A satellite antenna with a built-in compass stands on a thin mast above a spraying drone. The piece wanted here joins the two and keeps the antenna level. The mast is an upright aluminium tube, 12 mm outside, cut square at the top. The antenna weighs 45 g, is 66 mm across and has a flat underside about 54 mm wide; its lead leaves at the side. Rotor vibration, rain and pesticide mist act on the joint, and nothing magnetic may sit near the compass. 500 are needed a year.

The load is tiny, so what matters is a level seat, enough area to bond and no magnetic metal. At 500 a year a small printed piece in PA12 avoids a mould, and nylon doesn't disturb the compass.

A disc 44 mm across and 3 mm thick carries the antenna. It stays inside the flat underside, so the bond is whole right to the disc's edge. Below it, a socket 11 mm deep with a 12.2 mm bore slips over the mast; the 0.1 mm all round is room for adhesive. The depth nearly matches the tube's diameter and keeps the plate from tilting while the glue sets.

The disc closes the socket, so the mast's square end stops against it and rain can't run down the tube. The socket's wall is 2 mm and flares into the disc over its last 3 mm, where vibration would otherwise work at a sharp corner.

CAD program (CadQuery, mm):

```python
"""Mast plate."""

import cadquery as cq

MAST_D = 12
MAST_PLATE_T = 3

r = MAST_D / 2 + 0.1

result = (
    cq.Workplane("XZ")
    .polyline([(0, 0), (r, 0), (r, -11), (r + 2, -11), (r + 2, -3), (r + 5, 0), (22, 0), (22, MAST_PLATE_T), (0, MAST_PLATE_T)])
    .close()
    .revolve(360, (0, 0), (0, 1))
)
```
